Twenty ribs a year are needed to stiffen and hinge a small steel blade that divides the spray under a greenhouse boom. Two stand 70 mm apart on each blade. With the hinge axis as datum and the blade plumb, the 2 mm sheet's near face is 14 mm to one side, and the sheet runs down to a folded lip whose upper face is 214 mm below. Each rib turns on an 8 mm pin between two fixed 6 mm lugs. Between the ribs a 600 N actuator acts about 109 mm below the hinge, at a lever of up to 108 mm, and the blade's tip may jam against a tray. Everything is painted and often wet.

If the tip jams, the actuator can press it with 600 x 108 / 215 = 300 N, or 150 N a rib. The rib is therefore a tapered beam: an eye of 11 mm radius at the hinge, narrowing to 8 mm near the tip. At the actuator's height it is about 16 mm deep. In 6 mm plate, 150 N at 105 mm gives 16 N m on 259 mm³, or 61 MPa, without counting the sheet's help.

One long edge is straight and lies on the sheet from 6 to 209 mm below the hinge, so it can be welded along its length. It stops 5 mm above the lip, clear of the fold's inside radius, and water can run past.

S235 matches the blade for welding and paint. The outline is laser-cut, and the 8.1 mm pin hole is drilled and kept free of paint.

The model, in FreeCAD:

```python
"""Blade rib."""

import FreeCAD as App
import Part
from FreeCAD import Vector

LUG_T = 6
PIN_HOLE = 8.1
BLADE_L = 215
SHEET_OFF = 14
EYE_R = 11

eye = Part.makeCylinder(EYE_R, LUG_T)
outline = Part.makePolygon([
    Vector(-EYE_R, 0, 0),
    Vector(6, 6 - BLADE_L, 0),
    Vector(SHEET_OFF, 6 - BLADE_L, 0),
    Vector(SHEET_OFF, -6, 0),
    Vector(EYE_R, 0, 0),
    Vector(-EYE_R, 0, 0),
])
blade = Part.Face(outline).extrude(Vector(0, 0, LUG_T))
pin_hole = Part.makeCylinder(PIN_HOLE / 2, LUG_T + 2, Vector(0, 0, -1))

part = eye.fuse(blade).cut(pin_hole).removeSplitter()

result = part
Part.show(result)
```
